Inside a robot's lower arm, a rocker swings on a short pivot that is held by one side plate only. This is that pivot, one for each side.

Along its axis, from the arm's middle plane:
- Rocker eye: 12 mm bush, from 26.3 to 29.7 mm. The rocker must not slide off, and is fitted from the middle of the arm.
- Side plate: aluminium, 14 mm hole, from 37.2 to 42 mm.
- A cover plate lies outside it, to 46.8 mm, with a countersunk hole for an M5 screw. Nothing may stand out of it.

The rocker pulls or pushes sideways with up to 3.0 kN and swings slowly.

Damp and dust get in. 200 a year.

The load hangs 9 mm inside the plate, so the stud must resist being levered out of it. A pin pressed into less than 5 mm of aluminium would work loose. Instead I give it a 20 mm collar that fills the gap from rocker to plate and bears flat on the plate. A countersunk M5 screw from outside pulls it tight.

The moment is 3.0 kN × 9.2 mm = 28 N·m. About the edge of the collar's flat face, 9.6 mm out, the screw has to hold 2.9 kN, within its preload. The 14 mm spigot takes the side force and ends 0.5 mm short of the plate's outer face, so the screw clamps the plates and not the stud.

At the collar the bored spigot sees about 105 MPa. It is turned from pre-hardened 42CrMo4, which also gives the 12 mm journal a hard face. Bare, this steel would rust in the damp, so the stud is blackened, and its journal must be greased before the rocker goes on. A circlip groove at the inner end keeps the rocker on.

CAD program (CadQuery, mm):

```python
"""Rocker stud."""

import cadquery as cq

T5 = 4.76
RUN = 0.05
ARM_Y = 42
ARM_IN = ARM_Y - T5
SHAFT_D = 14
ROCKER_Y = 26.3
LINK_T = 3.42
LINK_BORE = 12
CIRCLIPS = {12: (11.5, 15.5, 1), 16: (15.2, 19.6, 1), 20: (19, 24, 1.2)}  # DIN 471: groove, outside, thickness


def groove(d, start):
    """The corners of a DIN 471 groove in a running shaft."""
    r, (floor, _, t) = (d - RUN) / 2, CIRCLIPS[d]
    return [(r, start), (floor / 2, start), (floor / 2, start + t + 0.1), (r, start + t + 0.1)]


SHAFT_R = (SHAFT_D - RUN) / 2
LINK_PIN_R = (LINK_BORE - RUN) / 2
ROCKER_CLIP_Y = ROCKER_Y - 1.3


def make_rocker_stud():
    tip, collar, end = ROCKER_CLIP_Y - 1.2, ROCKER_Y + LINK_T + 0.2, ARM_Y - 0.5
    profile = [
        (0, tip),
        (LINK_PIN_R - 0.3, tip),
        (LINK_PIN_R, tip + 0.3),
        *groove(LINK_BORE, ROCKER_CLIP_Y),
        (LINK_PIN_R, collar),
        (10 - 0.4, collar),
        (10, collar + 0.4),
        (10, ARM_IN - 0.4),
        (10 - 0.4, ARM_IN),
        (SHAFT_R, ARM_IN),
        (SHAFT_R, end - 0.6),
        (SHAFT_R - 0.6, end),
        (0, end),
    ]
    return (
        cq.Workplane("XZ")
        .polyline(profile)
        .close()
        .revolve(360, (0, 0, 0), (0, 1, 0))
        .cut(cq.Workplane("XY").circle(5 / 2).extrude(end + 1))
    )


result = make_rocker_stud()
```
